- Carries one motor of a racing quadcopter. There is one at each corner, and the layout is symmetric about both centrelines.
- Datum: craft centre. For the rear left corner: one M3 screw at (12.5, 26.5), motor axis at (70.5, 73.5).
- The root is clamped between two plates 5 mm apart.
- To stop it turning, it may bear on a key whose face lies at y = 16.3, from x = -7.5 to 7.5, and on the neighbouring arm at x = 0. An M3 screw passes at (0, 24).
- Motor: four feet with M3 threads on a 16 mm circle, two of them in line across the craft and two along it. The 4.7 mm head of its central screw must come out from below.
- Three 1.7 mm wires lie along the top.
- Loads at the motor: 15 N up, 0.2 N m of torque, knocks of 50 N sideways.
- The commonest crash spare: 1,200 a year plus repairs, so cheap, and the fewer kinds the better.

A spare used this often should be a flat cut, so the arm is routed from 5 mm phenolic laminate. It has no handed features such as countersinks: turned over, it fits the opposite side, and one kind covers all four corners.

From screw to motor is 74.7 mm. The arm narrows to about 8 mm at its waist and keeps nearly 12 mm at the screw, where the moment peaks: 15 x 74.7 / 36.5 mm³ = 31 MPa. The tip rises about 2.9 mm at full thrust with a modulus of 7,000 MPa. Carbon would be stiffer but dearer to break.

The root has two square faces, each set back so that the play is 0.03 mm to key and neighbour. A notch of 1.8 mm radius clears the passing screw.

The pad takes three of the four motor feet. Leaving out the fourth keeps the pad narrow on that side. A 6.5 mm central hole lets the motor's end screw out.

The model, in CadQuery:

```python
"""Arm, as it lies at the rear left. The origin is on its screw's axis, at the underside; x runs to the motor and z up."""

from math import atan2, cos, degrees, hypot, radians, sin, tan
import cadquery as cq

MOTOR_X, MOTOR_Y = 70.5, 73.5
POST_X, POST_Y = 12.5, 26.5
PLATE_T, ARM_T = 2, 5
M3_CLEAR, ARM_HOLE_D = 3.2, 3.1
LOCK_SCREW_Y, LOCK_Y = 24, 15.3
ROOT_PLAY, ROOT_NOTCH_D = 0.03, 3.6  # a root bears on its neighbour and the key before it touches the passing screw
ARM_L = hypot(MOTOR_X - POST_X, MOTOR_Y - POST_Y)
ARM_ANGLE = degrees(atan2(MOTOR_Y - POST_Y, MOTOR_X - POST_X))
PAD_ANGLE = 45
MOTOR_PCD, SHAFT_RELIEF_D = 16, 6.5  # the 16 x 16 M3 motor face
MOTOR_SCREW_ANGLES = (-45, 45, 135)  # the fourth foot overhangs the arm
ARM_PAD = [(9.3, -12.7, 2.2), (11.7, -9.9, 2.2), (6.6, 0, 7), (11.7, 9.9, 2.2), (9.3, 12.7, 2.2), (-0.5, 6.4, 4), (-6.5, 10.4, 3.5)]
ARM_WAIST_IN = [(54, 3.5, 40), (15, 4.9, 100)]
ARM_WAIST_OUT = [(63.5, -3.2, 70)]
ROOT_Y = LOCK_Y + PLATE_T / 2 + ROOT_PLAY
ARM_ROOT = [(5, 28.6, 3), (ROOT_PLAY / 2, 28.6, 1), (ROOT_PLAY / 2, ROOT_Y, 0.5), (9.8, ROOT_Y, 1.5)]  # in the frame's axes


def turned(x, y, angle):
    a = radians(angle)
    return x * cos(a) - y * sin(a), x * sin(a) + y * cos(a)


def outline(corners):
    """A closed outline from its corners (x, y, radius)."""
    points = [cq.Vector(x, y) for x, y, _ in corners]
    path = cq.Workplane("XY")
    for i, (_, _, r) in enumerate(corners):
        corner = points[i]
        back = (points[i - 1] - corner).normalized()
        ahead = (points[(i + 1) % len(points)] - corner).normalized()
        half = back.getAngle(ahead) / 2
        start = corner + back * (r / tan(half))
        middle = corner + (back + ahead).normalized() * (r / sin(half) - r)
        end = corner + ahead * (r / tan(half))
        path = path.lineTo(start.x, start.y) if i else path.moveTo(start.x, start.y)
        path = path.threePointArc((middle.x, middle.y), (end.x, end.y))
    return path.close()


def on_pad(x, y):
    """A point of the motor's pad, in the arm's axes."""
    u, v = turned(x, y, PAD_ANGLE - ARM_ANGLE)
    return ARM_L + u, v


def on_arm(x, y):
    """A point of the frame, in the rear left arm's axes."""
    return turned(x - POST_X, y - POST_Y, -ARM_ANGLE)


MOTOR_HOLES = [on_pad(*turned(MOTOR_PCD / 2, 0, a)) for a in MOTOR_SCREW_ANGLES]

arm = (
    outline([*ARM_WAIST_OUT, *[(*on_pad(x, y), r) for x, y, r in ARM_PAD], *ARM_WAIST_IN, *[(*on_arm(x, y), r) for x, y, r in ARM_ROOT]])
    .extrude(ARM_T)
    .pushPoints([on_arm(0, LOCK_SCREW_Y)])  # clears the passing screw
    .circle(ROOT_NOTCH_D / 2)
    .cutThruAll()
    .pushPoints([(0, 0)])
    .circle(ARM_HOLE_D / 2)
    .cutThruAll()
    .pushPoints(MOTOR_HOLES)
    .circle(M3_CLEAR / 2)
    .cutThruAll()
    .pushPoints([(ARM_L, 0)])
    .circle(SHAFT_RELIEF_D / 2)
    .cutThruAll()
)

result = arm
```
